This part keeps dropped screws out of a linear actuator whose carriage reaches out on both sides and up past it. Heights are from the actuator's underside, lengths from its motor face. It rests on two end supports at 55 mm height, with M3 threads at 9 and 490 mm, 10 mm either side of centre, and lies between plate lips at 4 and 497 mm. Under it run a carriage 42 mm wide and 51 mm high and, further out, wings whose tops are at 40 mm. The carriage's pads rise outside it, 58 mm apart, and a tool plate sweeps over everything at 59 mm. A hand may lean on the middle with 50 N. The actuator works indoors, and 1,200 are built a year.

It can be held only at its ends, so the section has to be stiff over 481 mm. An extruded 6063-T6 channel, 2 mm thick on top with 1.6 mm skirts, has a second moment of area of about 2,400 mm⁴. With 50 N in the middle it sags 50 x 481³ / (48 x 69,000 x 2,400) = 0.7 mm. The skirts end at 41.5 mm, 1.5 mm above the wings, so they stay clear.

It is 54 mm wide, 2 mm from each pad, and 492.2 mm long, with 0.4 mm to each lip. The top is at 57 mm. Spot faces 1 mm deep sink the four screws, so that a 1.65 mm button head on a 0.45 mm washer ends at 58.1 mm, under the tool plate. After sawing, the only machining is those four holes and their edges.

CAD program (CadQuery, mm):

```python
"""Cover. x runs from its own motor end, 4.4 mm from the actuator's motor face; heights are from the actuator's underside."""

import cadquery as cq

BODY_L = 505
EDGE = 0.3  # raises the inside corners under the shoulders
CLEARANCE = {1.6: 1.8, 2.5: 2.9, 3: 3.4, 4: 4.5}  # ISO 273 medium
MOTOR_LIP = 4
TAIL_LIP = 8
COVER_W, COVER_Z, SKIRT_Z, COVER_GAP = 54, 57, 41.5, 0.4
COVER_X, COVER_L = MOTOR_LIP + COVER_GAP, BODY_L - MOTOR_LIP - TAIL_LIP - 2 * COVER_GAP
CROWN_W, CROWN_STEP, SHOULDER_DROP, SHOULDER_R = 40, 0.5, 1.8, 2
COVER_T, SKIRT_T = 2, 1.6
COVER_SCREW_XS, COVER_SCREW_PITCH = (9, 490), 20
COVER_SPOT_D, COVER_SPOT_DEPTH = 6.5, 1  # spot faces keep the heads below the pads, so that a long tool plate passes over them
COVER_SCREWS = [(x, side * COVER_SCREW_PITCH / 2) for x in COVER_SCREW_XS for side in (-1, 1)]
CORE_Z = COVER_Z - COVER_T


def mirrored(half):
    """A closed outline from its right half."""
    return half + [(-u, v) for u, v in reversed(half)]


def near(points):
    """A filter for the lengthwise edges that lie at the section's points or at their mirror images."""
    return lambda e: any(abs(abs(e.Center().y) - abs(u)) + abs(e.Center().z - w) < 1e-4 for u, w in points)


side, crown = COVER_W / 2, CROWN_W / 2
shoulder, armpit = (side, COVER_Z - SHOULDER_DROP), (side - SKIRT_T, COVER_Z - SHOULDER_DROP - SKIRT_T + EDGE)

cover = (
    cq.Workplane("YZ")
    .polyline(mirrored([(crown - CROWN_STEP, CORE_Z), armpit, (side - SKIRT_T, SKIRT_Z), (side, SKIRT_Z), shoulder,
                        (crown + CROWN_STEP, COVER_Z - CROWN_STEP), (crown, COVER_Z)]))
    .close()
    .extrude(COVER_L)
)
cover = cover.edges("|X").filter(near([shoulder])).fillet(SHOULDER_R)
cover = cover.edges("|X").filter(near([armpit, (side - SKIRT_T, SKIRT_Z), (side, SKIRT_Z)])).fillet(0.6)
cover = (
    cover.faces(">Z")
    .workplane(origin=(0, 0, COVER_Z))
    .pushPoints([(x - COVER_X, y) for x, y in COVER_SCREWS])
    .cboreHole(CLEARANCE[3], COVER_SPOT_D, COVER_SPOT_DEPTH)
)

result = cover
```
